An electronics box in a dusty cleaning robot is a folded steel channel, 355 mm from front to back, 170 mm high and 2 mm thick, with 4 mm outside radii at its lower bends. We need the wall that closes each end. From its lower front corner, a 120 mm fan, or at the other end an outlet guard of the same pattern, is centred 175 mm back and 75 mm up, with M4 screws on a 105 mm square. The lid's skirt is held by M4 screws 95 and 260 mm back, 158 mm up. All screws go in from outside, where the box's inside is out of reach. The units give off 115 W. Forty a year.

Dust must not find a seam, so each end is welded to the channel along the whole of their joint. That calls for the channel's own material: 2 mm DC01, laser-cut and coated together with the box. The lower corners have a 4 mm radius and so follow the bends without a gap to fill.

The air opening is 114 mm, nearly the whole fan. A fan of this size moves about 100 m³/h free; at half of that, 115 W warms the air by some 7 K.

Threads cut in 2 mm sheet would hold barely three turns of M4. All six screw holes are therefore 5.4 mm, for clinch nuts pressed in from the inside before the box is filled. Fan and outlet share one pattern, so the same flat blank serves both ends.

The part in build123d (millimetres):

```python
"""Box wall. Its lower corners follow the box's bends.

x runs to the back and y up; the box's lower front corner lies at (-365, 520), not at the origin.
"""

from build123d import *

CLINCH_HOLE = 5.4
SEAM = 500
MOUNT = (25, 20)
FAN_BORE = 114
FAN_Y = -190
FAN_Z = 595
FAN_BOLTS = [(u, v) for u in (-52.5, 52.5) for v in (-52.5, 52.5)]
BOX_FRONT = -365
BOX_REAR = -10
BOX_H = 170
BOX_T = 2
BOX_FOOT = SEAM + MOUNT[1]
LID_SCREW_Y = (-270, -105)
LID_SCREW_Z = BOX_FOOT + BOX_H - 12


def around(middle, points):
    return [(middle[0] + u, middle[1] + v) for u, v in points]


def circles(points, d, plane=Plane.XY):
    with BuildSketch(plane) as sketch:
        with Locations(*points):
            Circle(d / 2)
    return sketch.sketch


def holes(points, d, plane=Plane.XY, depth=30):
    """Holes square to the plane, reaching depth to either side of it."""
    extrude(circles(points, d, plane), depth, both=True, mode=Mode.SUBTRACT)


def outline(corners, radius=0, plane=Plane.XY):
    with BuildSketch(plane) as sketch:
        with BuildLine():
            if radius:
                FilletPolyline(*corners, radius=radius, close=True)
            else:
                Polyline(*corners, close=True)
        make_face()
    return sketch.sketch


def panel(u0, u1, v0, v1, radius=0, plane=Plane.XY):
    return outline([(u0, v0), (u1, v0), (u1, v1), (u0, v1)], radius, plane)


SIDE_NUTS = [(y, LID_SCREW_Z) for y in LID_SCREW_Y] + around((FAN_Y, FAN_Z), FAN_BOLTS)

with BuildPart() as wall:
    with BuildSketch() as blank:
        add(panel(BOX_FRONT, BOX_REAR, BOX_FOOT, BOX_FOOT + BOX_H))
        fillet(blank.vertices().group_by(Axis.Y)[0], 2 * BOX_T)
    extrude(amount=BOX_T)
    holes(SIDE_NUTS, CLINCH_HOLE)
    holes([(FAN_Y, FAN_Z)], FAN_BORE)

result = wall.part
```
